The user turns this by hand to set a temperature.

Datum: the encoder shaft's axis, at a plane just above the control panel.

- Shaft: 6 mm with a flat, 4.5 mm across the flat, ending 10 mm above the datum.
- Panel surface: 0.45 mm below the datum. It must not rub.
- A raised ring on the panel surrounds the part; inside diameter 38.6 mm.
- Detents: 24 a turn, 15 N·mm each; it turns without end.
- It must push on by hand, without play, and stay on in use.
- Wet or gloved fingers, wiping with ethanol.
- 2,000 a year.

With 15 N·mm at each detent, a 36 mm dial needs only 15 / 18 = 0.8 N at its rim, and it clears the ring by 1.3 mm all round. ABS is moulded as a cup 13 mm high with walls of about 2 mm.

Sixteen shallow flutes give grip to wet fingers. They lean by 6.5°, like the side wall, so the mould opens straight. A dimple in the top takes one fingertip for quick turning.

The hub has a D-shaped bore 0.08 mm under the shaft's size. Two slits, 1.2 mm wide at the hub's open end and narrowing to 1.0 mm, split the hub into halves that spread as it goes on. A bought spring clip round the hub, which is about 9.5 mm across, squeezes them shut, so there is no play even if the plastic relaxes. The hub starts 4 mm inside the cup and grips the last 6 mm of the shaft.

The part in OpenSCAD (millimetres):

```openscad
// Dial.

$fn = 96;

DIAL_D = 36;
DIAL_H = 13;
DIAL_WALL = 2;
DIAL_FLUTES = 16;
SPINDLE_D = 6;
SPINDLE_FLAT = 1.5;
SPINDLE_END = 10;
GRIP = 0.08;

eps = 0.01;

// A solid of revolution about z, from [radius, z] points.
module turned(profile) {
    rotate_extrude() polygon(profile);
}

module dial_outside() {
    r = DIAL_D / 2;
    crown_r = r - 2.2;  // rim of the domed top
    crown_h = 1.5;
    dome_r = (crown_r * crown_r + crown_h * crown_h) / (2 * crown_h);
    dome_angle = asin(crown_r / dome_r);
    steps = 24;

    difference() {
        turned(concat(
            [[0, 0], [r, 0], [r - 1.2, DIAL_H - 2.5]],
            [for (i = [steps:-1:0])
                let (a = dome_angle * i / steps)
                [dome_r * sin(a), DIAL_H - dome_r * (1 - cos(a))]]
        ));
        for (i = [0:DIAL_FLUTES - 1])  // grip flutes
            rotate([0, 0, (i + 0.5) * 360 / DIAL_FLUTES])
                translate([r + 0.3, 0, 0])
                    rotate([0, -6.5, 0])
                        cylinder(r = 0.8, h = 3 * DIAL_H, center = true);
        translate([-5, 7, DIAL_H + 8.6])  // finger dimple
            sphere(10, $fn = 192);
    }
}

// The encoder's 6 mm D shaft.
module spindle_outline(d) {
    difference() {
        circle(d = d);
        translate([-d / 2, SPINDLE_FLAT - d / 2 - d]) square(d);
    }
}

// The boss is slit, so that its clip squeezes it on the shaft.
module slit() {
    h = SPINDLE_END - 1;
    bottom = 1.3 / 2;
    top = bottom - h / tan(89);
    rotate([90, 0, 90])
        linear_extrude(2 * SPINDLE_D, center = true)
            polygon([[-bottom, 0], [bottom, 0], [top, h], [-top, h]]);
}

r = DIAL_D / 2 - DIAL_WALL;
ceiling = DIAL_H - DIAL_WALL - 0.6;

difference() {
    dial_outside();
    turned([[0, -eps], [r, -eps], [r, 0], [r - 1, ceiling - 1], [4.9, ceiling], [4.7, 4], [0, 4]]);
    linear_extrude(SPINDLE_END) spindle_outline(SPINDLE_D - GRIP);
    slit();
}
```
